Bearing block wanted, 200,000 a year: it hangs a 2 mm steel axle under a circuit board in a small robot car. Four per car, all the same part.

Take the axle's centre as datum. The board's underside is 8.4 mm above it and the board is 1.6 mm thick. A 2.2 x 8 mm thread-forming screw comes down through the board straight above the axle. Round it, against the board, stands a plastic ring, 3.8 mm in diameter and 2.5 mm long, which should stay with the block before assembly. A 2.0 mm hole in the board, 10 mm ahead of the screw, is free for locating. The axle drives through a worm gear, so its fore-and-aft place matters and mustn't shift as the screw is driven.

Along the axle there are 6.0 mm between the thrust faces, of which 0.6 mm should stay free. The axle's 2.08 mm knurl must pass through. The worst load is 103 N upward.

One screw alone would let the block turn and shift in its hole, so an arm runs forward to a 1.95 mm peg in the 2.0 mm hole. The peg fixes the block's place to 0.025 mm either way and takes the screw's torque. The axle can float another 0.15 mm either way in its bore. The arm stays 0.3 mm below the board. If it touched, it would tilt the block; as it is, only the ring seats.

Acetal runs dry on steel, and the block is moulded with one slide for the holes from above. It is 5.4 mm long, which leaves the 0.6 mm of play. The bore is 2.3 mm, so the knurl passes. The load bears on the top of the bore, where the screw's pilot opens and takes away 2.3 mm². At 103 N the average pressure is about 103 / (2 x 4.8 - 2.3) = 14 MPa.

The ring is pressed into a seat 3.76 mm in diameter and 0.8 mm deep. Below it a 1.7 mm pilot takes 3.9 mm of screw, whose tip ends 0.85 mm above the bore. Flat sides, 5.2 mm apart, give fingers a grip.

The corner of the seat's floor is square. A 0.15 mm chamfer in it would stop the ring 0.15 mm short of the floor, and the axle would hang that much too low. The seat's mouth has the 0.15 mm chamfer instead, which leads the ring in and leaves 0.65 mm of the seat to grip it.

The model, in CadQuery:

```python
"""Axle sleeve. A three-way block with flats to grip: the axle runs along y, the screw cuts its thread from above, and the arm points to -x."""

import cadquery as cq

BOARD_T = 1.6
DECK = 22.5  # the board's top above the floor
BELLY = DECK - BOARD_T
TYRE_D = 25  # on the wheel
AXLE_D = 2
RUNNING_BORE_D = AXLE_D + 0.3  # the outer sleeve passes over the wheel's knurl
LEAD_IN = 0.3
DRAFT = 1
SLEEVE_W = 5.2
SLEEVE_L = 5.4
SLEEVE_PILOT_D = 1.7
ARM_W = 2.4  # each sleeve has an arm that lies under the board and ends in a peg
ARM_H = 1.9
ARM_GAP = 0.3  # to the board, so that the spacer alone seats and the sleeve stands square
ARM_GUSSET = 2.5
PEG_REACH = 10  # ahead of the axle, under the battery holder
PEG_HOLE_D = 2
PEG_D = PEG_HOLE_D - 0.05  # it sets the axle's distance from the worm, and takes the screw's driving torque
PEG_L = 1.5  # in the board
SPACER_D = 3.8
SPACER_L = 2.5
SPACER_SEAT_D = SPACER_D - 0.04  # the spacer is pressed into the sleeve's top
SPACER_SEAT_DEPTH = 0.8
ARM_ROOT = SPACER_D / 2 + LEAD_IN  # from the screw, clear of the spacer
AXLE_Z = TYRE_D / 2
SLEEVE_H = BELLY - SPACER_L + SPACER_SEAT_DEPTH - AXLE_Z

half, arm_top = SLEEVE_W / 2, BELLY - ARM_GAP - AXLE_Z
arm_z, arm_end = arm_top - ARM_H, -PEG_REACH - ARM_W / 2 - LEAD_IN

sleeve = (
    cq.Workplane("XZ")
    .moveTo(-half, 0)
    .threePointArc((0, -half), (half, 0))
    .lineTo(half, SLEEVE_H)
    .lineTo(-half, SLEEVE_H)
    .close()
    .extrude(SLEEVE_L / 2, both=True, taper=DRAFT)
)
arm = (
    cq.Workplane("XZ")
    .moveTo(-ARM_ROOT, arm_top)
    .lineTo(arm_end, arm_top)
    .lineTo(arm_end, arm_z + ARM_H / 2)
    .tangentArcPoint((arm_end + ARM_H / 2, arm_z), relative=False)
    .lineTo(-ARM_ROOT - ARM_GUSSET, arm_z)
    .lineTo(-ARM_ROOT, arm_z - ARM_GUSSET)
    .close()
    .extrude(ARM_W / 2, both=True)
)
peg = (
    cq.Workplane("XY", origin=(-PEG_REACH, 0, arm_top))
    .circle(PEG_D / 2)
    .extrude(ARM_GAP + PEG_L)
    .faces(">Z")
    .edges()
    .chamfer(LEAD_IN)
)

# The mouth's chamfer, LEAD_IN / 2 deep: a cone, as the draft slopes the top and leaves no round edge there
seat = (
    cq.Workplane("XZ")
    .polyline(
        [
            (0, SLEEVE_H - SPACER_SEAT_DEPTH),
            (SPACER_SEAT_D / 2, SLEEVE_H - SPACER_SEAT_DEPTH),
            (SPACER_SEAT_D / 2, SLEEVE_H - LEAD_IN / 2),
            (SPACER_SEAT_D / 2 + LEAD_IN, SLEEVE_H + LEAD_IN / 2),
            (0, SLEEVE_H + LEAD_IN / 2),
        ]
    )
    .close()
    .revolve(360, (0, 0, 0), (0, 1, 0))
)

sleeve = (
    sleeve.union(arm)
    .union(peg)
    .cut(seat)
    .copyWorkplane(cq.Workplane("XY", origin=(0, 0, SLEEVE_H - SPACER_SEAT_DEPTH)))
    .pushPoints([(0, 0)])
    .cskHole(SLEEVE_PILOT_D, SLEEVE_PILOT_D + 2 * LEAD_IN, 90, SLEEVE_H - SPACER_SEAT_DEPTH)
)
for plane, y in (("XZ", -SLEEVE_L / 2), ("ZX", SLEEVE_L / 2)):
    sleeve = (
        sleeve.copyWorkplane(cq.Workplane(plane, origin=(0, y, 0)))
        .pushPoints([(0, 0)])
        .cskHole(RUNNING_BORE_D, RUNNING_BORE_D + 2 * LEAD_IN, 90, SLEEVE_L)
    )

result = sleeve
```
